The driven bogie of a rail camera dolly has a plain outer side plate and an inner one that carries the motor; this piece ties their tops together and guides the bogie's upper pivot. Take the centre of the pivot bush's mouth, on the underside, as datum. The plates' inner faces stand 27 mm to the outer side and 50 mm to the inner side; both plates are 64 mm wide at the top and can be drilled to suit. The bush is Ø14 outside, with an 11 mm body, and must line up with a second one below. A Ø12 trunnion passes up through it to an arm whose underside is 20 mm above the datum. Driving pushes the bush with up to 500 N along the rails. Rain reaches it. Build 20 a year.

The heavy motor hangs on one plate only, so this joint has to keep the two plates square. I use the whole 64 mm of their width and set two M6 threads in each end, 47 mm apart. Between them a reamed Ø4 hole takes a dowel, which fixes the bush's place; screws alone would leave it to their clearance.

The bar is 77 mm long, the distance between the plates, and 17 mm high. That leaves 3 mm below the arm and at least 5 mm of metal round the threads. At this section 500 N stresses it by less than 1 MPa.

The Ø14 bore is reamed right through. The bush fills its lower 11 mm, and above that the long trunnion passes with 1 mm to spare all round. The upper long edges have a 2 mm chamfer. At 20 a year I mill it from 6061 bar, then anodise it.

CAD program (CadQuery, mm):

```python
"""Upper drive bridge."""

import cadquery as cq

BOTH = (-1, 1)
PITCH = {2.5: 0.45, 3: 0.5, 4: 0.7, 5: 0.8, 6: 1, 8: 1.25, 10: 1.5}  # ISO 261 coarse threads
LEAD = 0.5  # lead-in chamfer of bores and shaft ends
DOWEL_D = 4
DOWEL_IN = 7
PLATE_IN = 27
YOKE_W = 64
YOKE_TOP = 88
SHAFT_UP = 55
TOP_SCREWS = 47
TOP_SCREW_Z = 80
GIMBAL_H = 30
BUSH_D = 14
BUSH_FLANGE = 1
TOP_Z = SHAFT_UP + GIMBAL_H / 2 + BUSH_FLANGE
TOP_T = YOKE_TOP - TOP_Z
DRIVE_IN = 50


def half_section(points):
    """The (radius, depth) corners, revolved about y."""
    return cq.Workplane("XY").polyline(points).close().revolve(360, (0, 0, 0), (0, 1, 0))


def pin_seat(d, depth):
    """A blind reamed hole, 1 mm deeper than what goes into it."""
    r, end = d / 2, depth + 1
    return half_section([(0, 0), (r + LEAD, 0), (r, LEAD), (r, end), (0, end + 0.3 * d)])


def tapped(d, depth):
    """A blind tapped hole. Threads stand at their major diameter."""
    core = d - PITCH[d]
    drilled_to = depth + 3 * PITCH[d]
    return half_section([
        (0, 0),
        (d / 2, 0),
        (d / 2, depth),
        (core / 2, depth),
        (core / 2, drilled_to),
        (0, drilled_to + 0.3 * core),
    ])


screw_z = TOP_SCREW_Z - TOP_Z
edge = 2

# A bar between a bogie's plates. Its origin is the mouth of the bush, and it rises along z.
part = (
    cq.Workplane("XY")
    .center(0, (DRIVE_IN - PLATE_IN) / 2)
    .rect(YOKE_W, PLATE_IN + DRIVE_IN)
    .extrude(TOP_T)
    .faces(">Z").edges("|Y").chamfer(edge)
)
bush = cq.Workplane("XY").circle(BUSH_D / 2).extrude(TOP_T)
part = part.cut(bush).faces("<Z").edges("%CIRCLE").chamfer(LEAD)

screw = tapped(6, 13)
dowel = pin_seat(DOWEL_D, DOWEL_IN)
for y, turn in ((-PLATE_IN, 0), (DRIVE_IN, 180)):
    for a in BOTH:
        part = part.cut(
            screw.rotate((0, 0, 0), (0, 0, 1), turn).translate((a * TOP_SCREWS / 2, y, screw_z))
        )
    part = part.cut(dowel.rotate((0, 0, 0), (0, 0, 1), turn).translate((0, y, screw_z)))

result = part
```
